- Covers the top of a placing head: six small motors and their wiring.
- Datum: x from the middle of the nozzle row, y backward from it, z up from the beam's centre line.
- On the left, a 10 mm plate has its outer face at x = -86 and reaches z = 240. It has M3 threads at y = 50 and 150, z = 233.
- On the right, another plate's edge is at x = 70, with M3 threads at y = 31, z = 170 and 222.
- The motors fill z = 178 to 236, back to y = 97, and need air.
- Twelve 3 mm leads come from valves in front at z = 235, spread over about 110 mm, and run back over the plates.
- Stay below z = 260, where an earth strap hangs.
- Moves at 1 m/s and 10 m/s². 400 a year.

This rides on a fast axis, so it is 2 mm aluminium sheet, laser-cut, folded and powder-coated. A top with three flanges needs only three bends.

The top's outer face is at z = 253. Its underside clears the plates by 11 mm, enough for the 3 mm leads, which enter through a 120 x 8 mm slot in the front flange. The left flange is only 29 mm high, because the plate there already stands beside the motors; it just reaches the screws. The right one goes down 101 mm, past both rows of motors. The back stays open for cables and warm air. The front flange stops 6 mm short of each side, so the bends do not run into each other and the corners need no welding. Four M3 screws hold it from the sides.

CAD program (OpenSCAD, mm):

```openscad
// Head cover. x and y are as in the brief, but z = 0 is the top's outer face, at z = 253 in the brief.

$fn = 96;
eps = 0.01;

CLEARANCE = 3.4;  // M3, ISO 273, medium
SCREW_LENGTH = 8;

SHEET = 2;
PLATE_X = [-76, 70];
PLATE_Y = [27, 35];
CARRIAGE_X = [-86, PLATE_X[0]];
COVER_X = [CARRIAGE_X[0] - SHEET, PLATE_X[1] + SHEET];
COVER_Y_SPAN = [-8, 230];
COVER_TOP = 253;
COVER_LOW = [224, 152];
COVER_BROW = 195;
BROW_SLOT = [120, 8];
BROW_SLOT_Z = 235;

left = COVER_X[0];
right = COVER_X[1];
near = COVER_Y_SPAN[0];
far = COVER_Y_SPAN[1];
relief = 3 * SHEET;

// A rectangle to the right of and below the origin, its upper left corner rounded.
module rounded_corner(a, b, r) {
    hull() {
        translate([r, -r]) circle(r);
        translate([0, -b]) square([a, b - r]);
        translate([r, -b]) square([a - r, b]);
    }
}

// The section of a folded sheet: the outer faces meet at the origin, one leg runs along +x, the other down.
module folded(a, b, t = SHEET) {
    difference() {
        rounded_corner(a, b, 2 * t);
        translate([t, -t]) rounded_corner(a, b, t);
    }
}

module across() {
    leg = right - left - relief;
    translate([left, 0]) folded(leg, COVER_TOP - COVER_LOW[0]);
    translate([right, 0]) mirror([1, 0]) folded(leg, COVER_TOP - COVER_LOW[1]);
}

module slot(length, width) {
    hull()
        for (side = [-1, 1])
            translate([side * (length - width) / 2, 0]) circle(d = width);
}

module screw_hole() {
    translate([0, 0, -eps]) cylinder(d = CLEARANCE, h = SCREW_LENGTH + eps);
}

difference() {
    union() {
        translate([0, far, 0]) rotate([90, 0, 0])
            linear_extrude(far - near - relief) across();
        translate([left + relief, 0, 0]) rotate([90, 0, 90])
            linear_extrude(right - left - 2 * relief)
                translate([near, 0]) folded(far - near, COVER_TOP - COVER_BROW);
    }

    // the valve leads pass here
    translate([0, near + SHEET + eps, BROW_SLOT_Z - COVER_TOP]) rotate([90, 0, 0])
        linear_extrude(SHEET + 2 * eps) slot(BROW_SLOT[0], BROW_SLOT[1]);

    // head cover screws
    for (y = [50, 150])
        translate([left, y, 233 - COVER_TOP]) rotate([0, 90, 0]) screw_hole();
    for (z = [170, 222])
        translate([right, (PLATE_Y[0] + PLATE_Y[1]) / 2, z - COVER_TOP]) rotate([0, -90, 0]) screw_hole();
}
```
